Holds the wheel axle of a skid-steered robot and lines up its gearbox.

- Datum: outer face of a welded steel bracket, 10 thick, with a 67 bore and four 9 holes on an 88 circle. Outward is positive.
- Two sealed 25 × 52 × 15 ball bearings, at 0 to 15 and 25 to 40. Both directions of thrust must be held.
- Gearbox behind the bracket: centring spigot 70 × 3, four M8 threads on an 88 circle, 14 deep. It must not feel errors of the welded bracket.
- The wheel hub's 62 flange turns from 47 outward.
- Loads: 750 N upward at 64; 670 N sideways at the tyre, 120 below the axis.
- Wet, dusty floor.
- 240 a year.

One turned piece holds both the bearings and the gearbox, so their alignment comes from the lathe. The bracket's 67 bore leaves 0.5 all round the 66 body and has no say in it.

A 106 flange, 10 thick, lies behind the bracket. Its 70 recess takes the gearbox's spigot, and four 9 mm holes let the M8 screws clamp bracket, flange and gearbox together.

Sideways force gives the bearings most of their load: (750 × 31.5 + 670 × 120) / 25 is about 4.2 kN on the inner one and 4.9 kN on the outer. The wall round them is 7 thick.

A shoulder at 0 stops the inner bearing. A circlip groove, 55 × 2.15, stops the outer one at 40. The body ends at 45, which keeps 2 clear of the hub.

6061 is light, turns quickly from tube and anodises against the wet.

The part in CadQuery (millimetres):

```python
"""Bearing housing. Its flange lies behind the bracket and centres the gearbox itself, so that the welded frame has no part in their alignment."""

import cadquery as cq

PLATE_T = 10
DRIVE_PCD, HOUSING_FLANGE, HOUSING_D, HOUSING_L = 88, 106, 66, 45
AXLE_BEARING = (25, 52, 15)
AXLE_COLLAR_L = 10
CIRCLIP_GROOVE = (55, 2.15)
GEARBOX_PILOT = (70, 3)
HUB_AT, GEARBOX_AT = 2 * AXLE_BEARING[2] + AXLE_COLLAR_L, -2 * PLATE_T  # from the bracket's outer face
CLEAR = {2.5: 2.9, 3: 3.4, 4: 4.5, 5: 5.5, 6: 6.6, 8: 9, 10: 11}

bore, pilot = AXLE_BEARING[1] / 2, GEARBOX_PILOT[0] / 2
flange, body = HOUSING_FLANGE / 2, HOUSING_D / 2
groove, width = CIRCLIP_GROOVE[0] / 2, CIRCLIP_GROOVE[1]
shoulder = bore - 3.5
floor = GEARBOX_AT + GEARBOX_PILOT[1] + 0.5

piece = (
    cq.Workplane("XZ")
    # flange
    .moveTo(pilot + 0.5, GEARBOX_AT)
    .lineTo(flange - 1, GEARBOX_AT)
    .lineTo(flange, GEARBOX_AT + 1)
    .lineTo(flange, -PLATE_T - 0.5)
    .lineTo(flange - 0.5, -PLATE_T)
    .lineTo(body + 0.4, -PLATE_T)
    .tangentArcPoint((body, -PLATE_T + 0.4), relative=False)
    # body
    .lineTo(body, HOUSING_L - 1)
    .lineTo(body - 1, HOUSING_L)
    .lineTo(bore + 0.8, HOUSING_L)
    .lineTo(bore, HOUSING_L - 0.8)
    # circlip groove
    .lineTo(bore, HUB_AT + width)
    .lineTo(groove, HUB_AT + width)
    .lineTo(groove, HUB_AT)
    .lineTo(bore, HUB_AT)
    # bearing seat and gearbox pilot
    .lineTo(bore, 0)
    .lineTo(shoulder, 0)
    .lineTo(shoulder, floor + 0.5)
    .lineTo(shoulder + 0.5, floor)
    .lineTo(pilot, floor)
    .lineTo(pilot, GEARBOX_AT + 0.5)
    .close()
    .revolve(360, (0, 0), (0, 1))
)

holes = (
    cq.Workplane("XY", origin=(0, 0, GEARBOX_AT))
    .polarArray(DRIVE_PCD / 2, 45, 360, 4)
    .circle(CLEAR[8] / 2)
    .extrude(PLATE_T)
)

result = piece.cut(holes)
```
